Four of these hold the servos of a desktop robot arm, which has to lift them, so mass counts. Datum: the servo's shaft axis and the joint's middle plane, at shoulder and elbow (mm).

- Servo on its side: case 40 x 20, shaft 10 from the case's middle, foot 18.3 to one side of the plane. The ears' undersides lie 7.7 to the other side, with M3 screws on 48 x 10.
- On the foot's side, in line with the shaft, sits an M3 self-clinching standoff for a 4.2 hole. It starts 21.1 from the plane.
- It bolts down by M3 holes on 16.5 circles round an 8 mm hole, in the plane, 8.25 to either side of the case's middle. One cradle also uses screws 24 from that middle, 2.6 and 12.6 to the foot's side of the plane.
- Screw heads 2.4 high lie under the servo.
- The shaft may be at either end.
- A neighbour stands 39.5 from the axis, beyond the case's far end.
- Legs of 12 mm radius swing above the mounting surface, their insides 26 to either side of the plane.
- 1.3 N m; 4,000 a year.

The arm carries its own servos, so I use 2 mm aluminium 5052, laser cut and bent at 2 mm inside radius. No press tool is needed.

One floor carries a wall behind the servo's foot and two tabs under its ears. The 1.3 N m reaches the tabs as 1.3 / 0.048 = 27 N at each ear, which 8.5 mm wide tabs take easily. The wall holds the standoff in line with the shaft.

The servo lies 2.5 mm above the floor, so 2.4 mm screw heads fit beneath it. That puts the axis 14.5 mm above the mounting surface, and the 12 mm legs pass with 2.5 mm to spare.

All holes are mirrored about the middle, including two standoff seats, so one part takes the shaft at either end. The length of 58 mm ends 39 mm from the axis, 0.5 mm short of the neighbour. Reliefs beside the tabs let them bend without tearing the floor.

The part in CadQuery (millimetres):

```python
"""Cradle. Takes a standard servo (40 x 20, ears on 48 x 10) on its side. The inside of the wall lies at y = 0.

The case's middle lies at x = 0 and the mounting surface at z = 0. So the shaft's axis is at x = 10 or -10 and z = 14.5, and the joint's middle plane at y = 21.1.
"""

import cadquery as cq

SERVO_W = 20
SHAFT_OFF = 10  # shaft from the middle of the case
EAR_Z = 26
EAR_PITCH_X = 48
EAR_PITCH_Y = 10
TALL_BOSS = 39.5
HORN_RISE = 4.8
STANDOFF_D, STANDOFF_L = 4.2, 4  # self-clinching, tapped through
M3_CLEAR = 3.2
FLANGE_T = 0.9
SHEET = 2
BEND_R = SHEET  # the tightest bend that the sheet bears
HUB_HOLE, PCD = 8, 16.5  # the bracket pattern: a large hole ringed by four small ones
U_WIDTH = 56
CRADLE_L, CRADLE_H, CRADLE_DEPTH, CRADLE_R = 58, 25.5, 35, 3  # depth from the inside of the wall
WALL_L, WING_Y, TAB_W, RELIEF_W = 38, 4, 8.5, 2
END_HOLE, END_HOLE_Y = 4, (8.5, 18.5)
HEAD_ROOM = 2.5  # between the cradle's floor and the servo, for screw heads
AXIS_H = SHEET + HEAD_ROOM + SERVO_W / 2
LEG = U_WIDTH / 2 - SHEET  # from the joint's middle plane to the inside of a swinging leg
PATTERN_Y = LEG - FLANGE_T - STANDOFF_L
FOOT_ROOM = PATTERN_Y + LEG - TALL_BOSS - HORN_RISE  # between the cradle's wall and the servo
TAB_Y = FOOT_ROOM + EAR_Z  # outside of the tabs

corner = SHEET + BEND_R


def angle_section(workplane, leg_x, leg_y):
    """A bent corner of sheet: the outside of the corner at the origin, the legs along x and y."""
    return (
        workplane.moveTo(corner, 0)
        .lineTo(leg_x, 0)
        .lineTo(leg_x, SHEET)
        .lineTo(corner, SHEET)
        .tangentArcPoint((SHEET, corner), relative=False)
        .lineTo(SHEET, leg_y)
        .lineTo(0, leg_y)
        .lineTo(0, corner)
        .tangentArcPoint((corner, 0), relative=False)
        .close()
    )


def cradle_floor():
    """The flat floor between the bends of wall and tabs, with its tongue and holes."""
    tab_root = TAB_Y - SHEET - BEND_R
    tab_x = CRADLE_L / 2 - TAB_W
    floor = (
        cq.Workplane("XY")
        .moveTo(0, BEND_R)
        .lineTo(WALL_L / 2, BEND_R)
        .lineTo(WALL_L / 2, WING_Y)
        .lineTo(CRADLE_L / 2, WING_Y)
        .lineTo(CRADLE_L / 2, tab_root)
        .lineTo(tab_x, tab_root)
        .threePointArc((tab_x - RELIEF_W / 2, tab_root - RELIEF_W / 2), (tab_x - RELIEF_W, tab_root))
        .lineTo(tab_x - RELIEF_W, CRADLE_DEPTH)
        .lineTo(0, CRADLE_DEPTH)
        .close()
        .extrude(SHEET)
    )
    floor = floor.edges("|Z").edges(">X").edges("<Y").fillet(CRADLE_R)
    floor = floor.edges("|Z").edges(">Y").edges(">X").fillet(CRADLE_R)
    floor = (
        floor.edges("|Z")
        .edges(cq.selectors.NearestToPointSelector((WALL_L / 2, WING_Y, SHEET / 2)))
        .fillet(1)
    )
    floor = floor.mirror("YZ", union=True)

    end_holes = (
        cq.Workplane("XY")
        .pushPoints([(side * EAR_PITCH_X / 2, y) for side in (-1, 1) for y in END_HOLE_Y])
        .circle(END_HOLE / 2)
        .extrude(SHEET)
    )
    # Two bracket patterns side by side, which share the small hole in the middle
    pattern = cq.Workplane("XY", origin=(0, PATTERN_Y, 0))
    hubs = pattern.rarray(PCD, 1, 2, 1).circle(HUB_HOLE / 2).extrude(SHEET)
    row = pattern.rarray(PCD, 1, 3, 1).circle(M3_CLEAR / 2).extrude(SHEET)
    outer = pattern.rarray(PCD, PCD, 2, 2).circle(M3_CLEAR / 2).extrude(SHEET)
    return floor.cut(end_holes).cut(hubs).cut(row).cut(outer)


wall = (
    angle_section(cq.Workplane("YZ", origin=(0, -SHEET, 0)), corner + 1, CRADLE_H)
    .extrude(WALL_L / 2, both=True)
    .edges("|Y")
    .edges(">Z")
    .fillet(CRADLE_R)
)
tab_plane = cq.Plane(origin=(CRADLE_L / 2, TAB_Y, 0), xDir=(0, -1, 0), normal=(-1, 0, 0))
tab = (
    angle_section(cq.Workplane(tab_plane), corner + 1, CRADLE_H)
    .extrude(TAB_W)
    .edges("|Y")
    .edges(">Z")
    .fillet(CRADLE_R)
)
cradle = cradle_floor().union(wall).union(tab).union(tab.mirror("YZ"))

# Pivot holes in line with the servo's shaft, for either hand; they are sized for an M3 self-clinching standoff
pivot_holes = (
    cq.Workplane("XZ", origin=(0, 0, AXIS_H))
    .rarray(2 * SHAFT_OFF, 1, 2, 1)
    .circle(STANDOFF_D / 2)
    .extrude(SHEET)
)
ear_holes = (
    cq.Workplane("XZ", origin=(0, TAB_Y, AXIS_H))
    .rarray(EAR_PITCH_X, EAR_PITCH_Y, 2, 2)
    .circle(M3_CLEAR / 2)
    .extrude(SHEET)
)

result = cradle.cut(pivot_holes).cut(ear_holes)
```
